- Eight posts per robot hold two small upper plates over a 9.53 mm steel floor; the body covers are screwed to those plates.
- Lower end: in a round recess, 2 mm deep, that will be milled in the floor to suit.
- Upper end: against the flat underside of a 9.53 mm aluminium plate, 205.94 mm above the bottom of the recess.
- Nothing may stand out below the floor or above the upper plate.
- The tightest place is 260 mm from the centreline. There the post stands between a rocking arm, whose face is at 246.7 mm, and a fixed lug at 274.25 mm.
- Load: under 10 kg on each group of four, with stops of 2 m/s².
- 2,400 a year; dry indoor air.

Strength settles nothing here: four posts share less than 100 N. The diameter comes from the screw thread and from the gap beside the rocking arm.

I use 19.05 mm 6061 bar at its stock diameter, faced to 205.94 mm and tapped M8 at both ends. The thread leaves 5.5 mm of wall. In the tight place there are 3.8 mm to the arm and 4.7 mm to the lug; a 25.4 mm bar would leave only 0.6 mm to the arm.

Both ends take a countersunk screw through the plate, so nothing stands proud. The threads are 16 mm deep. The ends are plain and alike, so a post can go in either way up, and a 0.5 mm chamfer leads it into the recess. With 2,400 a year, facing and tapping are all the machining I want to pay for. Anodising protects the surface.

CAD program (FreeCAD, mm):

```python
"""Post."""

from math import radians, tan
import FreeCAD as App
import Part
from FreeCAD import Vector

PITCH = {3: 0.5, 4: 0.7, 5: 0.8, 6: 1, 8: 1.25}
GROUND_GAP = 25
TOP_Z = 251
WALL = 3
PLATE_T = 9.53
FLOOR_Z = GROUND_GAP + PLATE_T
SEAT_DEPTH = 2
SEAT_Z = FLOOR_Z - SEAT_DEPTH
POST_D = 19.05
TOP_PLATE_Z = TOP_Z - WALL - PLATE_T
POST_L = TOP_PLATE_Z - SEAT_Z


def tapped(at, along, m, depth):
    """Metric threads; a blind one is drilled three pitches deeper."""
    core = m / 2 - PITCH[m] / 2
    drilled = depth + 3 * PITCH[m]
    thread = Part.makeCylinder(m / 2, depth, at, along)
    drill = Part.makeCylinder(core, drilled, at, along)
    tip = Part.makeCone(core, 0, core / tan(radians(59)), at + along * drilled, along)
    return thread.multiFuse([drill, tip]).removeSplitter()


post = Part.makeCylinder(POST_D / 2, POST_L)
rims = [e for e in post.Edges if e.BoundBox.ZLength < 0.01]
post = post.makeChamfer(0.5, rims)

POST_HOLES = [
    tapped(Vector(0, 0, 0), Vector(0, 0, 1), 8, 16),
    tapped(Vector(0, 0, POST_L), Vector(0, 0, -1), 8, 16),
]

result = post.cut(POST_HOLES)
Part.show(result)
```
